We need the shell of a gimbal's sensor head. It pitches about the x axis, from 20° up to straight down. Datum: its centre; y aft, z up.

- Pitch motor: 28 mm rotor with its face at x 23, three M2 threads on a 7 mm radius.
- Other side, at x -27: a bonded trunnion with a flange 23 across and 1 thick, and a spigot 18.9 across and 2 more long. Leads enter through it.
- Sensor block: x -22 to 17, y -9 to 10, z ±11. Its lenses reach y -15: one 17 across at x -10.5, two 7 across at x 12.5, z ±5.
- Panes, 1 thick, bonded: 24.6 x 21.6 before the large lens, 13.6 x 9.6 before each small one.
- A rear lid carries the block and lies on y 10, with 2.2 screws at x -2, z ±14.5.

The yoke leaves x ±28 and a 24 mm radius about the pitch axis. Rain; 50 a year.

Pitching sets the outline. A body 54 mm wide, 38 mm deep and 37 mm high, with 9 mm corners, reaches 22.8 mm from its axis, so it turns inside the 24 mm allowed. It leaves 1 mm to the yoke at each side.

It is printed in PA12, because pockets open on four sides and 50 a year would not pay for a mould.

The motor sinks 4 mm into one side and is screwed to a 3 mm wall. The trunnion's stepped seat on the other side opens into the sensor room, so the leads go straight in. The back is open from y 10, where the lid brings in the sensors as one unit.

The panes sit in recesses 3 mm deep, on ledges 1.3 mm wide that take the adhesive. Their faces lie 2 mm below the front, safe from scratches when the head is laid down. The two small panes share one recess.

Sealant keeps the rain out at the lid. The back is cut away over the room's full width, x -24 to 20, so the lid has no ledge at its two ends, and its 0.3 mm of play at each would open straight into the room. When the head looks down, that water would lie on the panes. The lid is therefore bedded in neutral-cure silicone sealant on y 10, and both end gaps are filled with it. It is spread on the lid's ends before they go in, so that the head's walls wipe the surplus outwards, and it cures for a day before the head flies in rain. To reach the sensors, the lid is slit free with a thin blade, and afterwards bedded anew.

CAD program (FreeCAD, mm):

```python
"""Camera head."""

import FreeCAD as App
import Part
from FreeCAD import Vector
from math import cos, radians, sin

CLEAR = {2: 2.4, 3: 3.4, 4: 4.5, 5: 5.5, 6: 6.6, 8: 8.4}
SMALL_PILOT = 1.7
HEAD_W = 54
HEAD_L = 38
HEAD_H = 37
HEAD_R = 9
GIMBAL_WALL = 3
SERVO_D = 28
SERVO_BELL_R = 7
PITCH_FACE = 23
HEAD_ROOM = (-24, 20, 22.4)
HEAD_LID_Y = 10
LID_SCREWS = [(-2, 14.5), (-2, -14.5)]
WINDOWS = [(-10.5, 25, 22), (12.5, 14, 20)]  # x, width, height
SMALL_PANE_Z = 5  # the small window has two panes: acrylic for the range finder above, germanium for the thermal camera below
X = Vector(1, 0, 0)
Y = Vector(0, 1, 0)


def ring(radius, count, start=0):
    return [(radius * cos(radians(start + 360 * k / count)), radius * sin(radians(start + 360 * k / count))) for k in range(count)]


def bore(places, d, depth, direction):
    """Cylinders that start at the places and run into the material."""
    return [Part.makeCylinder(d / 2, depth, place, direction) for place in places]


def block(x0, x1, y0, y1, z0, z1, radius=0, axis=None):
    """A box between six sides, with the edges along the axis rounded."""
    box = Part.makeBox(x1 - x0, y1 - y0, z1 - z0, Vector(x0, y0, z0))
    if not radius:
        return box
    edges = [e for e in box.Edges if abs(e.tangentAt(e.FirstParameter).dot(axis)) > 0.99]
    return box.makeFillet(radius, edges)


SERVO_BELL_HOLES = ring(SERVO_BELL_R, 3, 90)


def bell_screws():
    return [Vector(PITCH_FACE - GIMBAL_WALL, y, x) for x, y in SERVO_BELL_HOLES]


def behind(y, points):
    return [Vector(x, y, z) for x, z in points]


PANE_Y = -HEAD_L / 2 + 3
PANES = [(WINDOWS[0][0], 0, *WINDOWS[0][1:]), *[(WINDOWS[1][0], z, WINDOWS[1][1], 2 * SMALL_PANE_Z) for z in (SMALL_PANE_Z, -SMALL_PANE_Z)]]  # x, z, width, height

x0, x1, high = HEAD_ROOM
head = block(-HEAD_W / 2, HEAD_W / 2, -HEAD_L / 2, HEAD_L / 2, -HEAD_H / 2, HEAD_H / 2, HEAD_R, X)
head = head.makeChamfer(1.5, [e for e in head.Edges if abs(e.CenterOfMass.x) > HEAD_W / 2 - 0.01])

cuts = [
    block(x0, x1, PANE_Y + 1.5, HEAD_L, -high / 2, high / 2),
    block(x0, x1, HEAD_LID_Y, HEAD_L, -HEAD_H, HEAD_H),  # the lid is bedded here in silicone sealant, which also fills the 0.3 gaps at its ends
]
for x, w, h in WINDOWS:
    cuts.append(block(x - w / 2, x + w / 2, PANE_Y - 4, PANE_Y, -h / 2, h / 2, 3, Y))
for x, z, w, h in PANES:
    cuts.append(block(x - w / 2 + 1.3, x + w / 2 - 1.3, PANE_Y, PANE_Y + 2, z - h / 2 + 1.3, z + h / 2 - 1.3, 2, Y))
cuts += bore([Vector(HEAD_W / 2, 0, 0)], SERVO_D + 0.6, HEAD_W / 2 - PITCH_FACE, -X)
cuts += bore(bell_screws(), CLEAR[2], GIMBAL_WALL, X)
idler = [Vector(-HEAD_W / 2, 0, 0)]
cuts += bore(idler, 23.4, 1, X)
cuts += bore(idler, 19.2, 3, X)
cuts += bore(behind(HEAD_LID_Y, LID_SCREWS), SMALL_PILOT, 8, -Y)

for tool in cuts:
    head = head.cut(tool)

result = head.removeSplitter()
Part.show(result)
```
